- Cross member in the welded frame of a factory robot. It ties together two lugs that each carry a wheel suspension's axle, and it seats a rail of control modules.
- Datum: middle of the member, on top of the floor plate; x forward, y left, z up.
- The lugs' inner faces stand at y = ±307.5; the member must join them to each other and to the floor.
- Each lug passes a bending moment of up to 470 N m into it, the two in opposite senses.
- An axle cap 56 across is centred at x = -68, z = 43 on each lug's inner face. A pin 30 across stands 6 proud there, at x = 62, z = 43. Keep clear of both.
- Two upright plates, 6 thick, cross over it at y = ±94 to ±100 and are notched to suit.
- An air filter, 12 high, stands on the floor plate ahead of it, from x = 38 on, between y = ±70. Keep clear of it, welds included.
- The rail seats at z = 69, with M5 screws at y = ±85.
- Dry, indoors. 400 a year.

Either lug can pass in the full moment, so I want one section from end to end. An open channel, legs down, gives a flat seat for the rail on top, and the floor plate closes it into a box. I fold it from 6 mm S355, 70 wide, 69 high and 615 long. Alone, without help from the floor, it has about 12,600 mm³ of section modulus, so 470 N m makes 37 MPa.

The width comes from the axle caps. They end 40 behind the centreline and my leg stands at 35, which leaves 5. The pins ahead are 12 away. The air filter is only 3 from the front leg, and a fillet weld with a throat of 3 is already 4 wide. So the front leg is welded to the floor only beyond y = ±75.

The bends have an inside radius of 8, more than the sheet's thickness. The second leg has to be folded round the first, which takes a gooseneck punch. The two M5 holes for the rail are drilled after folding, so their places don't depend on the bends.

The part in CadQuery (millimetres):

```python
"""Axle channel."""

import cadquery as cq

FLOOR_Z, FLOOR_T = 30, 5
FLOOR_TOP = FLOOR_Z + FLOOR_T
WEB_T = 6
CHANNEL_TOP = 104
CELL_Y = 320
LUG_T = 25
CHANNEL_HALF = CELL_Y - LUG_T / 2
AXLE_CHANNEL_W = 70
RAIL_FEET = [(0, -85), (0, 85)]
BEND_R = 8  # inside radius of the bends

width = AXLE_CHANNEL_W
feet = RAIL_FEET
thread = 5

height = CHANNEL_TOP - FLOOR_TOP

inside = (
    cq.Workplane("XY")
    .box(width - 2 * WEB_T, 2 * CHANNEL_HALF, height - WEB_T, centered=(True, True, False))
    .edges("|Y and >Z")
    .fillet(BEND_R)
)

channel = (
    cq.Workplane("XY")
    .box(width, 2 * CHANNEL_HALF, height, centered=(True, True, False))
    .edges("|Y and >Z")
    .fillet(BEND_R + WEB_T)
    .cut(inside)
    .faces(">Z")
    .workplane(origin=(0, 0, height))
    .pushPoints(feet)
    .hole(thread, WEB_T + 1)
)

result = channel
```
